We need the middle section of an 80-class servo motor's body, 6,000 a year. It holds the wound stator and carries its heat and torque to the front housing.

Measure from the front face, z = 0; the rear face is at z = 50. The steel stack is 76.09 to 76.18 across, lies from z 5 to 43 and goes in from the rear with the frame hot. Housings plug in at both ends with spigots 4.8 long: 75.05 in front, 76.05 behind. Four M4 tie bolts pass at (±24, ±36). A 4 mm dowel stands 6 into each end at (35, 23) and only clocks the housings. Four M6 screws with 10 mm heads must pass along the outside at (±35.4, ±35.4).

Peak torque is 5.7 N m. The winding loses 58 W, and the frame may reach 105 °C. The stack must stay tight.

The section is the same from end to end, so I extrude it in 6061-T6, saw it and bore it. Corner notches with walls 28 from the axis leave the M6 heads 2.4 mm of room. The tie-bolt holes, 4.5 across, share their centres with the 4 mm edge rounds, which leaves an even 1.75 mm of wall.

The bore is 76 for the stack and 75 over the first 5 mm. The half-millimetre step is the stack's stop. At the flats 2 mm of wall remain.

The largest grip is 0.19 mm, a mean strain that gives 70,000 × 0.19 / 76 = 175 MPa; the T6 temper is there for that. The pull is the same all round, though, and the wall is not: against an average of about 3.9 mm, the 2 mm flats may see 175 × 3.9 / 2 = 340 MPa, and T6 yields at about 240. At the largest grip they then stretch a little for good, which still leaves 0.19 × 240 / 340 = 0.13 mm of grip, more than the smallest. Heat takes about 0.07 mm of grip, so the smallest, 0.08 mm, just stays tight.

The dowel holes are 4.2 across, so they do not fight the spigots, which do the centring.

The part in FreeCAD (millimetres):

```python
"""Stator frame. A length of extrusion, bored for the stator, with a shoulder that the stack stops on."""

import math
import FreeCAD as App
import Part
from FreeCAD import Vector

BODY = 80  # across the flats
NOTCH = 28  # from the axis to the walls of the corner notches, which clear the mounting screws
NOTCH_R = 6
EDGE_R = 4
TIE_X, TIE_Y = 24, 36  # the four tie bolts
FRAME_AT = 17
FRAME_LENGTH = 50
CORNER_CORE_X = 35
CORNER_CORE_Y = 23
LEAD_IN = 0.4  # chamfer of bores and spigots
DOWEL = 4
DOWEL_LENGTH = 12
DOWEL_PLAY = 0.2
DOWEL_DRILLED = DOWEL_LENGTH / 2 + 1
M4_CLEAR = 4.5
DRILL_POINT = 140
FRONT_BORE = 75  # the frame's bore at the front spigot
STACK_AT = 22
STATOR_OD = 76
TIE_PLACES = [(sx * TIE_X, sy * TIE_Y) for sx in (1, -1) for sy in (1, -1)]
DOWEL_PLACE = (CORNER_CORE_X, CORNER_CORE_Y)


def tan(degrees):
    return math.tan(math.radians(degrees))


def turned(points, degrees):
    """Corners turned about the origin."""
    rotation = App.Rotation(Vector(0, 0, 1), degrees)
    return [rotation.multVec(p) for p in points]


def revolved(points):
    """The solid with a round outline (diameter, z)."""
    corners = [Vector(d / 2, 0, z) for d, z in points]
    face = Part.Face(Part.makePolygon(corners + corners[:1]))
    return face.revolve(Vector(0, 0, 0), Vector(0, 0, 1), 360)


def drilled_hole(d, depth):
    """A blind hole that runs down from z = 0, with the drill's point."""
    return revolved([(0, 0), (d, 0), (d, -depth), (0, -depth - d / 2 / tan(DRILL_POINT / 2))])


def body_corners():
    """The body's section: a square with a notch at each corner."""
    flat = BODY / 2
    quarter = [Vector(flat, NOTCH, 0), Vector(NOTCH, NOTCH, 0), Vector(NOTCH, flat, 0)]
    return [c for angle in range(0, 360, 90) for c in turned(quarter, angle)]


def upright_edges(shape, distance):
    """The frame's lengthwise edges at a distance from the axis."""
    centres = [(e, e.CenterOfMass) for e in shape.Edges]
    return [e for e, c in centres
            if abs(c.z - FRAME_LENGTH / 2) < 1e-4 and abs(math.hypot(c.x, c.y) - distance) < 1e-4]


FRAME_BORE = [(FRONT_BORE + 2 * LEAD_IN, 0), (FRONT_BORE, 2 * LEAD_IN), (FRONT_BORE, STACK_AT - FRAME_AT), (STATOR_OD, STACK_AT - FRAME_AT),
              (STATOR_OD, FRAME_LENGTH - 2 * LEAD_IN), (STATOR_OD + 2 * LEAD_IN, FRAME_LENGTH)]

corners = body_corners()
frame = Part.Face(Part.makePolygon(corners + corners[:1])).extrude(Vector(0, 0, FRAME_LENGTH))
frame = frame.makeFillet(EDGE_R, upright_edges(frame, math.hypot(BODY / 2, NOTCH)))
frame = frame.makeFillet(NOTCH_R, upright_edges(frame, math.hypot(NOTCH, NOTCH)))

frame = frame.cut(revolved([(0, 0), *FRAME_BORE, (0, FRAME_LENGTH)]))
for x, y in TIE_PLACES:
    frame = frame.cut(Part.makeCylinder(M4_CLEAR / 2, FRAME_LENGTH, Vector(x, y, 0)))

dowel_hole = drilled_hole(DOWEL + DOWEL_PLAY, DOWEL_DRILLED)
mouth = DOWEL / 2 + LEAD_IN
countersink = Part.makeCone(0, mouth, mouth, Vector(0, 0, -mouth))
for z, angle in ((0, 180), (FRAME_LENGTH, 0)):
    place = App.Placement(Vector(*DOWEL_PLACE, z), App.Rotation(Vector(1, 0, 0), angle))
    for tool in (dowel_hole, countersink):
        frame = frame.cut(tool.transformed(place.toMatrix()))

result = frame
Part.show(result)
```
